Each side wall of a board rack is a stack of plastic guide panels, kept straight by three uprights. Depths are measured back from the panels' slot floor.

- The panels rest on the upright at 5 mm depth. Their tabs hook behind it, leaving 1.8 mm for its edges. The tabs reach in to 23.5 mm from the centre line, and the room ends at 29.8 mm.
- Outer uprights take a foot in each end, up to 36.4 mm wide, from 6.8 to 17.5 mm deep. On one of the two walls, the feet have shoulders 509 mm apart.
- A crossbar lies on the back at each end, centred 237.5 mm from mid-length. On outer uprights two 3.5 mm screws pass through bar and upright into the foot, 5 mm above and below that centre. On middle ones two 4 mm blind rivets sit 10 mm to each side.
- 200 N at mid-length may bow it 1.5 mm.
- It must conduct static to the feet.
- 36,000 a year.

The feet need a hollow and the tabs need edges, and one extruded section gives both. It is a box 40 x 14 mm with 1.5 mm walls, whose front wall widens into a flange of 59 mm. The flange leaves 0.3 mm for the tabs.

The section's stiffness is about 6,000 mm⁴. Between crossbars 475 mm apart, 200 N bows it 200 x 475³ / (48 x 70,000 x 6,000) = 1.1 mm.

All six share one drilling pattern, so one jig serves and none can be mixed up. Each end has two 4.2 mm rivet holes, two 3.6 mm holes that fit the screws closely, and two further 4.2 mm holes. They go through the back wall only. The ends are faced to 509 mm to seat on the shoulders. The aluminium stays bare, since anodising would insulate it.

CAD program (FreeCAD, mm):

```python
"""Upright."""

import FreeCAD as App
import Part
from FreeCAD import Vector

HEIGHT = 570
RIM = 10
SEAT_Y = 5
UPRIGHT_W = 40
UPRIGHT_D = 14
FLANGE_W = 59
ALU_T = 1.5
UPRIGHT_Z = 20.5
CROSSBAR_H = 34
RIVET_ROW = 20
SCREW_COLUMN = 10
WALL_HOLE, SCREW_HOLE = 4.2, 3.6  # close screw holes keep the feet's shoulders against the upright's ends
INSIDE = HEIGHT - 2 * RIM
FACE_Y = SEAT_Y + UPRIGHT_D
UPRIGHT_L = INSIDE - 2 * UPRIGHT_Z
ROW = [(-RIVET_ROW / 2, 0), (RIVET_ROW / 2, 0)]
COLUMN = [(0, -SCREW_COLUMN / 2), (0, SCREW_COLUMN / 2)]
SPARE = [(v, CROSSBAR_H / 2) for _, v in COLUMN]  # half covered by the crossbar's edge
UPRIGHT_HOLES = [(u, s * ((UPRIGHT_L - CROSSBAR_H) / 2 - v), d)
                 for s in (-1, 1) for places, d in ((ROW + SPARE, WALL_HOLE), (COLUMN, SCREW_HOLE)) for u, v in places]


def bar(width, depth, y):
    """A bar over the upright's whole length, centred on x, with its low side at y."""
    return Part.makeBox(width, depth, UPRIGHT_L, Vector(-width / 2, y, -UPRIGHT_L / 2))


flange = bar(FLANGE_W, ALU_T, SEAT_Y)
tube = bar(UPRIGHT_W, UPRIGHT_D, SEAT_Y)
# only the long edges of the back face: the flange covers the other two
tube = tube.makeFillet(0.8, [e for e in tube.Edges
                             if abs(e.CenterOfMass.y - FACE_Y) < 1e-6 and abs(e.CenterOfMass.z) < 1e-6])
hollow = bar(UPRIGHT_W - 2 * ALU_T, UPRIGHT_D - 2 * ALU_T, SEAT_Y + ALU_T)
upright = flange.fuse(tube).removeSplitter().cut(hollow)

holes = [Part.makeCylinder(d / 2, ALU_T, Vector(x, FACE_Y, z), Vector(0, -1, 0)) for x, z, d in UPRIGHT_HOLES]
upright = upright.cut(holes)

result = upright
Part.show(result)
```
